A hinged clamp holds a glass barrel in a lab instrument, and foam under it pushes it up with a few newtons. This part keeps the clamp shut until a fingertip presses it.

Take the pivot as datum: a 1.5 mm pin across a pocket 3.2 mm wide. The pocket's floor is 2.2 mm below the pivot, and it runs from 2.8 mm in front to 12.7 mm behind. The clamp's tongue comes from the front; its flat top is 4.8 mm above the pivot and its tip reaches 0.55 mm behind it. A coil spring, 3.4 mm outside and 2.4 mm inside, stands 6.7 mm behind the pivot, in a well 3.7 mm wide that cuts into the pocket's walls and goes 4 mm below its floor, from 4.85 to 8.95 mm behind the pivot. Its top is 3.0 mm above the pivot, where it pushes up with 5 N, rising 2.5 N per mm. The finger presses from above, behind the pivot, with no more than 10 N. Ethanol wipes, room temperature; 2,000 a year.

A rocker does this in one piece: the spring lifts the tail, and the finger pushes it down. It is moulded in acetal, which runs on the steel pin without grease, and drawn along the pivot so that the whole profile comes from the mould's two halves. It is 3 mm wide in the 3.2 mm pocket, with a 1.65 mm hole.

The nose overlaps the tongue by about 1 mm. The contact lies almost straight above the pivot, so the foam's push hardly turns the latch.

At rest a toe stands on the pocket's floor. The underside behind it slopes so that it lands on the floor after 20°, when the nose has moved 1.7 mm back and is clear. Four round ribs give grip. On the last one, 8.6 mm behind the pivot, the press starts near 5 x 6.7 / 8.6 = 4 N and ends near 7 N. A 2.2 mm pip centres the spring.

The part in CadQuery (millimetres):

```python
"""Latch. About its pivot. The toe rests on the pocket's floor; pressing the ribs draws the nose off the clamp's tongue."""

from math import cos, radians, sin
import cadquery as cq

PIN_EYE = 1.65
CATCH_Z = 37.2
LATCH_X = 77.3
LATCH_Z = 32.4
LATCH_W = 3
LATCH_FLOOR = 30.2
LATCH_SWING = 20
LATCH_RIBS = [(0.55, 6), (3, 7.3), (5.8, 8.2), (8.6, 8.7)]
LATCH_SPRING_X = 84
WELL_Z = 26.2
LATCH_COIL_FITTED = 9.2


floor, nose, roof, spring = LATCH_FLOOR - LATCH_Z, CATCH_Z - LATCH_Z, WELL_Z + LATCH_COIL_FITTED - LATCH_Z, LATCH_SPRING_X - LATCH_X
heel = (floor + 4.7 * sin(radians(LATCH_SWING))) / cos(radians(LATCH_SWING))
latch = (
    cq.Workplane("XZ")
    .polyline([(-1.8, floor), (-0.2, floor), (4.7, heel), (4.7, roof), (9.7, roof), (9.7, 8.7), (5.8, 8.4), (3, 7.4), (-0.5, 5.9), (-0.5, nose), (0.85, nose),
               (0.85, 2.4), (-1.8, 1.8)])
    .close()
    .moveTo(0, 0)
    .circle(PIN_EYE / 2)
    .extrude(LATCH_W / 2, both=True)
)
ribs = cq.Workplane("XZ").pushPoints(LATCH_RIBS).circle(1.15).extrude(LATCH_W / 2, both=True)
peg = cq.Workplane("XY", origin=(spring, 0, roof)).circle(2.2 / 2).extrude(-0.8)

result = latch.union(ribs).union(peg)
```
